- Forms the ball of a robot's thumb: covers the electric cylinder behind the knuckle, and moves with the thumb.
- Datum: the knuckle's pin; z along the carrier toward the knuckle, y toward the cylinder's side. The open thumb leans 55° from z toward y.
- Carrier beneath: 18.6 mm wide, from z −54 to −13 and from y −4 to 10, with an open channel for the cylinder. A 2 mm pin, 18 long, lies across it at y 7, z −48, and mustn't wander out.
- Cylinder: 10 mm square, pivots on that pin. Its front upper edge rises to y 15.6 at z −14.
- Lead: 1.5 mm thick, comes from below at z −58 and turns into the cylinder's back at z −51.
- Touched by whatever the hand grasps; no working load.
- One a hand, 200 a year.

The outside should be smooth and rounded where objects touch it, while the inside follows a block and a moving cylinder. Printing PA12 gives both in one piece.

The hood is glued over the carrier, so it needs no screws in the gripping surface. Its pocket is 19 mm wide, which gives the glue 0.2 mm at each side. The carrier is printed too and each part may be 0.2 mm off in width: at worst, 18.8 mm of carrier meets 18.8 mm of pocket, and the hood just goes on. A pocket of 18.7 mm, with 0.05 mm at each side, could come out 0.3 mm too narrow, and many hoods wouldn't go on. The wider one leaves about 1 mm of wall at the thinnest corners. Its side walls close off the ends of the cylinder's pin.

Inside, a slot 10.8 mm wide leaves the cylinder free. Its roof slopes up to the front, as the cylinder does, and clears the raised edge by about half a millimetre. The slot runs on to z −61, behind the carrier, and makes a bay in which the lead turns upward.

Outside it is 24 mm wide and 23 mm high at the front, and tapers to a low nose at z −66. The sides are mostly 1.9 to 2.5 mm thick, thinner at the carrier's upper rear corners.

The model, in build123d:

```python
"""Thumb hood. The ball of the thumb, over its cylinder and that cylinder's rear pin; in the knuckle's frame."""

import math
from bisect import bisect
from dataclasses import dataclass
from itertools import accumulate
from build123d import *

GLUE_GAP = 0.1
HOOD_PLAY = 0.4  # on the pocket's width: hood and carrier are both printed, and each may be 0.2 off
FINGER_PITCH = 19
CYLINDER = 10
CYLINDER_Y = 7
CYLINDER_BACK = -51
CRADLE_WIDE = FINGER_PITCH - 0.4
CRADLE_BACK = -54
HOOD_ROWS = [(-66, 5, 5), (-62, 9, 11), (-54, 11.5, 15.5), (-36, 12, 18), (-13, 12, 19)]  # over the thumb's cylinder: place, half width, height


@dataclass(frozen=True)
class Digit:
    name: str
    first: float
    second: float
    range: float
    bent: float  # as it stands
    lever: float  # of the cylinder's rod
    back: float  # open, it leans so far back from its cylinder's line
    low: float  # underside of its cradle
    cover: float  # where its cover starts


THUMB = Digit("Thumb", 44, 36, 60, 3, 12, 55, -4, 11)


def arch(x, half, mid, top, n, lean=0.0, turns=(0, math.pi)):
    """Half of a section across X, or a part of it: from half a width to each side at height mid, over top. n: 2 is an ellipse, 4 nearly square."""
    angles = [turns[0] + k * (turns[1] - turns[0]) / 400 for k in range(401)]
    rise = [round(math.sin(t), 12) ** (2 / n) for t in angles]
    inward = lean * abs(top - mid)
    fine = [Vector(x, (half - inward * r) * math.copysign(abs(math.cos(t)) ** (2 / n), math.cos(t)), mid + (top - mid) * r) for t, r in zip(angles, rise)]
    run = [0, *accumulate((b - a).length for a, b in zip(fine, fine[1:]))]
    spots = [(bisect(run, s := run[-1] * k / 12) - 1, s) for k in range(1, 12)]
    points = [fine[0], *(fine[i] + (fine[i + 1] - fine[i]) * ((s - run[i]) / (run[i + 1] - run[i])) for i, s in spots), fine[-1]]
    ways = [fine[1] - fine[0] if rise[0] else Vector(0, -inward, top - mid), fine[-1] - fine[-2] if rise[-1] else Vector(0, -inward, mid - top)]
    return Edge.make_spline(points, [way.normalized() * (run[-1] / 12) for way in ways], parameters=list(range(13)), scale=False)


def even(rows, count):
    """Rows at even steps, on curves that pass through the given ones without overshooting."""
    steps = [b[0] - a[0] for a, b in zip(rows, rows[1:])]
    rates = [[(v - u) / h for u, v in zip(a, b)] for a, b, h in zip(rows, rows[1:], steps)]
    slopes = [rates[0], *([2 * p * q / (p + q) if p * q > 0 else 0 for p, q in zip(a, b)] for a, b in zip(rates, rates[1:])), rates[-1]]
    out = []
    for i in range(count):
        s, k = i * sum(steps) / (count - 1), 0
        while k < len(steps) - 1 and s > steps[k]:
            s, k = s - steps[k], k + 1
        t, h = s / steps[k], steps[k]
        out.append([(1 + 2 * t) * (1 - t) ** 2 * a + t * (1 - t) ** 2 * h * p + t * t * (3 - 2 * t) * b + t * t * (t - 1) * h * q
                    for a, b, p, q in zip(rows[k], rows[k + 1], slopes[k], slopes[k + 1])])
    return out


def slab(outline, z0, z1, plane=Plane.XY):
    with BuildPart() as part:
        with BuildSketch(plane.offset(z0)):
            add(outline)
        extrude(amount=z1 - z0)
    return part.part


def brick(x, y, z):
    """A box between pairs of coordinates."""
    with BuildPart() as part:
        with Locations(tuple(sum(pair) / 2 for pair in (x, y, z))):
            Box(*(abs(b - a) for a, b in (x, y, z)))
    return part.part


UPRIGHT = Plane((0, 0, 0), x_dir=(0, 0, 1), z_dir=(0, 1, 0))  # the loft runs along the hood, in z


def across_x(outline, wide):
    return slab(outline, -wide / 2, wide / 2, Plane.YZ)


arches = [arch(z, half, THUMB.low, high, 4) for z, half, high in even(HOOD_ROWS, 9)]
wide = (CRADLE_WIDE + HOOD_PLAY) / 2
with BuildPart() as part:
    add(Solid.make_loft([UPRIGHT * Wire([edge, Edge.make_line(edge @ 1, edge @ 0)]) for edge in arches]))
    add(brick((-wide, wide), (THUMB.low - 1, CYLINDER_Y + 3 + GLUE_GAP / 2), (CRADLE_BACK - 0.3, 0)), mode=Mode.SUBTRACT)
    with BuildSketch() as room:
        Polygon((THUMB.low - 1, 0), (THUMB.low - 1, -61), (8, -61), (12.6, CYLINDER_BACK - 1), (17.5, 0), align=None)
    add(across_x(room.sketch, CYLINDER + 0.8), mode=Mode.SUBTRACT)

result = part.part
```
